Need: one short link of the air muscle that curls a finger in a therapy glove, 100,000 a year. Air swings between +100 and -30 kPa, six times a minute.

The link spans two clips with 13.3 mm bores, each 7 mm long, 20 mm apart along the centreline. They stand on stretchy cloth whose middle lies 15 mm below the axis. The gap bends about that cloth, from flat to 32 degrees toward the palm, while the cloth grows 3.7 mm. A resting hand holds this gap at 12 degrees. At 100 kPa it should close with at least 0.14 N m, after the losses in cloth and folds. The next finger's row is at least 32 mm away at rest.

The link before ends 3.5 mm past the first clip's centre in a cuff, 13.2 mm outside, 12 mm inside and 6 mm deep, with a notch 2.1 mm wide and deep in its rim, on the cloth side. The link after has a matching spigot with a 2 mm key; in one place of the five a plain round cap follows instead. The joints must be airtight.

The row pitch allows 20 mm crests. With 12 mm roots and a 0.6 mm wall the mean diameter is 15.4 mm, so 100 kPa pushes with 18.6 N and gives 0.28 N m about the cloth. Half of that is reserve for what folds and cloth take.

I mould it at the resting 12 degrees, so only 20 degrees remain to be stretched. At full bend the outer line needs about 28 mm; four folds, 4 mm deep, unroll to at least 32 mm.

The material is soft TPU, injected round a core so that the wall is even all through the folds. Air then lifts it off, stretching the roots by 74%.

One end is a spigot 12 mm in diameter with a 0.9 mm wall and a key, the other a notched cuff. A curved link must not be turned on its axis, and the key prevents that. The spigot is welded in the cuff over 6 mm, inside the clip.

The part in build123d (millimetres):

```python
"""Bowed bellows, placed as worn on the index finger.

make_bellows builds it with the second clip's centre at the origin, X on toward the next link and the cloth toward -Z.
"""

import math
from functools import cache
from itertools import accumulate, pairwise
from build123d import *

CREST_D, ROOT_D, BELLOWS_WALL = 20, 12, 0.6
CUFF_D = ROOT_D + 2 * BELLOWS_WALL
FOLDS, FOLD_RADIUS = 4, 0.4  # on the hollow side of each root and crest
SPIGOT, SPIGOT_BORE, KEY = 6, 10.2, 2  # one key in a notch of the cuff: a moulding fits one way only
NECK_LENGTH, NECK_BORE, BOND_PLAY = 5, 6.1, 0.1
INLET_SPAN, SPAN, KNUCKLE_SPAN, BOW, CURL = 25.5, 20, 21.5, 12, 22
BELLOWS = {  # the side that a moulding bends to (0 is the palm); its groups: length from clip to clip, bend
    "inlet": (0, [(INLET_SPAN, 0)]),
    "angled inlet": (90, [(INLET_SPAN, CURL)]),
    "thumb inlet": (90, [(INLET_SPAN, CURL), (SPAN, -BOW)]),
    "straight": (0, [(SPAN, 0)]),
    "bowed": (0, [(SPAN, BOW)]),
    "knuckle": (0, [(KNUCKLE_SPAN, CURL)]),
}
CLIP_LENGTH = 7
DIGITS = {
    "Index": ((-91, -42, 115), (54, -7, -28), ["angled inlet", "straight", "straight", "bowed", "knuckle", "knuckle", "knuckle"]),
    "Middle": ((-109, -30, 101), (81, 8, -36), ["inlet", "straight", "straight", "bowed", "knuckle", "knuckle", "knuckle"]),
    "Ring": ((-136, -39, 78), (85, 9, -47), ["inlet", "straight", "straight", "bowed", "bowed", "knuckle", "knuckle"]),
    "Little": ((-153, -53, 61), (89, 13, -52), ["inlet", "straight", "straight", "straight", "knuckle", "knuckle"]),
    "Thumb": ((-63, -77, 117), (25, 23, 17), ["thumb inlet", "straight", "straight", "bowed"]),
}


def posed(at, turn):
    return Pos(*at) * Rot(0, 0, turn[0]) * Rot(0, turn[1], 0) * Rot(turn[2], 0, 0)


def along_group(group, s):
    """The frame s along a group from its first clip; the origin is its second clip."""
    length, bend = group
    half, arc = CLIP_LENGTH / 2, length - CLIP_LENGTH
    if not bend or s >= length - half:
        return Pos(s - length, 0, 0)
    radius, back = arc / math.radians(bend), min(length - half - s, arc)
    return Pos(-half, 0, -radius) * Rot(0, -bend * back / arc, 0) * Pos(min(s - half, 0), 0, radius)


def along_moulding(kind, s):
    """The frame s along a moulding from its first clip; the origin is its last clip."""
    frame = Location()
    for group in BELLOWS[kind][1]:
        frame = along_group(group, s) if s > 0 or group == BELLOWS[kind][1][0] else along_group(group, 0) * frame
        s -= group[0]
    return frame


def clips_along(kind):
    return [0, *accumulate(length for length, _ in BELLOWS[kind][1])]


def fold_runs(kind, wall):
    """The folds' section as lines and arcs through (s of the wall's middle, radius, way on from there): of the skin, or with wall of the room inside."""
    root, crest, middle, runs = ROOT_D / 2 + FOLD_RADIUS, CREST_D / 2 - FOLD_RADIUS - BELLOWS_WALL, FOLD_RADIUS + BELLOWS_WALL / 2, []
    for start, end in pairwise(clips_along(kind)):
        first, pitch, arcs = start + CLIP_LENGTH / 2, (end - start - CLIP_LENGTH) / FOLDS, []
        flank = math.atan2(crest - root, pitch / 2) + math.asin((2 * FOLD_RADIUS + BELLOWS_WALL) / math.hypot(crest - root, pitch / 2))
        arc = lambda s, r, radius, a, b: [(s + middle * math.sin(t), r + radius * math.cos(t), (abs(radius) - middle) * math.sin(t)) for t in (flank * (a + (b - a) * k / 4) for k in range(5))]
        for k in range(FOLDS + 1):
            arcs.append(arc(first + k * pitch, root, -FOLD_RADIUS - wall, -(k > 0), k < FOLDS))
            arcs.append(arc(first + (k + 0.5) * pitch, crest, FOLD_RADIUS + BELLOWS_WALL - wall, -1, 1))
        if runs:  # the land under a clip between two groups
            runs += pairwise([runs[-1][-1], *((start + side * (CLIP_LENGTH / 2 - BELLOWS_WALL - wall), CUFF_D / 2 - wall) for side in (-1, 1)), arcs[0][0]])
        runs += [run for here, beyond in pairwise(arcs) for run in (here, [here[-1], beyond[0]])][:-1]
    return runs


def ringed(kind, runs):
    """The round body along a moulding whose section is these runs."""
    ring = lambda s, r, on=0: Wire.make_circle(r, Plane(along_moulding(kind, s) * Plane.YZ.offset(on).location))
    skins = [Solid.make_loft([ring(*spot) for spot in run], ruled=len(run) == 2).faces()[0] for run in runs]
    return Solid(Shell([Face(ring(*runs[0][0])), *skins, Face(ring(*runs[-1][-1]))]))


def bellows_skin(kind):
    half, cuff, neck = CLIP_LENGTH / 2, CUFF_D / 2, NECK_BORE / 2 + BELLOWS_WALL
    folds, last = fold_runs(kind, 0), clips_along(kind)[-1]
    inlet = [(-half - NECK_LENGTH, neck), (-half, neck), (1 - half, cuff), (half - BELLOWS_WALL, cuff)]
    spigot = [(half - SPIGOT, ROOT_D / 2 - 0.4), (half - SPIGOT + 0.6, ROOT_D / 2)]
    start = [*(inlet if "inlet" in kind else spigot), folds[0][0]]
    return ringed(kind, [*pairwise(start), *folds, *pairwise([folds[-1][-1], (last - half + BELLOWS_WALL, cuff), (last + half, cuff)])])


def bellows_key(place, play=0):
    """The key at the root of a spigot, or with play its notch in the rim of a cuff; it lies in the clip's saddle."""
    with BuildPart() as key:
        with BuildSketch(Plane(place * Plane.YZ.location)):
            Circle(CUFF_D / 2 + play)
            with Locations((0, -(ROOT_D - BELLOWS_WALL) / 2)):
                Rectangle(KEY + play, KEY, align=(Align.CENTER, Align.MAX), mode=Mode.INTERSECT)
        extrude(amount=-KEY - play)
    return key.part


def bellows_room(kind, past=1):
    """The air in a moulding, and the shape of its core, which runs on past the cuff."""
    half, folds = CLIP_LENGTH / 2, fold_runs(kind, BELLOWS_WALL)
    seat = clips_along(kind)[-1] + half - SPIGOT
    mouth = [(-half - NECK_LENGTH - 1, NECK_BORE / 2), (1 - half, NECK_BORE / 2), (2 - half, SPIGOT_BORE / 2)] if "inlet" in kind else [(half - SPIGOT - 1, SPIGOT_BORE / 2)]
    mouth += [(half - 1, SPIGOT_BORE / 2), folds[0][0]]
    cuff = [folds[-1][-1], (seat, ROOT_D / 2 - BELLOWS_WALL), (seat, ROOT_D / 2), (seat + SPIGOT + past, ROOT_D / 2)]
    notch = bellows_key(Pos(half, 0, 0) * Rot(-BELLOWS[kind][0], 0, 0), BOND_PLAY)
    with BuildPart() as room:
        add(ringed(kind, [*pairwise(mouth), *folds, *pairwise(cuff)]))
        extrude(notch.faces().sort_by(Axis.X)[0], amount=KEY + past, dir=(1, 0, 0))
    return room.part


def make_bellows(kind):
    skin, room = bellows_skin(kind), bellows_room(kind)
    with BuildPart() as moulding:
        add(skin)
        if "inlet" not in kind:
            add(bellows_key(along_moulding(kind, (CLIP_LENGTH - BOND_PLAY) / 2)))
        add(room, mode=Mode.SUBTRACT)
    return moulding.part


def groups_of(digit):
    """A digit's groups of folds: the number of the moulding that each belongs to, its side, and its length and bend."""
    return [(n, BELLOWS[kind][0], group) for n, kind in enumerate(DIGITS[digit][2]) for group in BELLOWS[kind][1]]


@cache
def chain(digit):
    """The places of a digit's clips, and of its mouldings."""
    clips, places = [posed(*DIGITS[digit][:2])], {}
    for n, side, group in groups_of(digit):
        places[n] = clips[-1] * Rot(side, 0, 0) * along_group(group, 0).inverse()
        clips.append(places[n] * Rot(-side, 0, 0))
    return clips, places


MOULDINGS = {kind: [(digit, n) for digit in DIGITS for n, name in enumerate(DIGITS[digit][2]) if name == kind] for kind in BELLOWS}
bellows = {kind: make_bellows(kind) for kind in BELLOWS}
grouped = lambda kind: [chain(digit)[1][n] * bellows[kind] for digit, n in MOULDINGS[kind]]

result = [*grouped('bowed')][0]
```
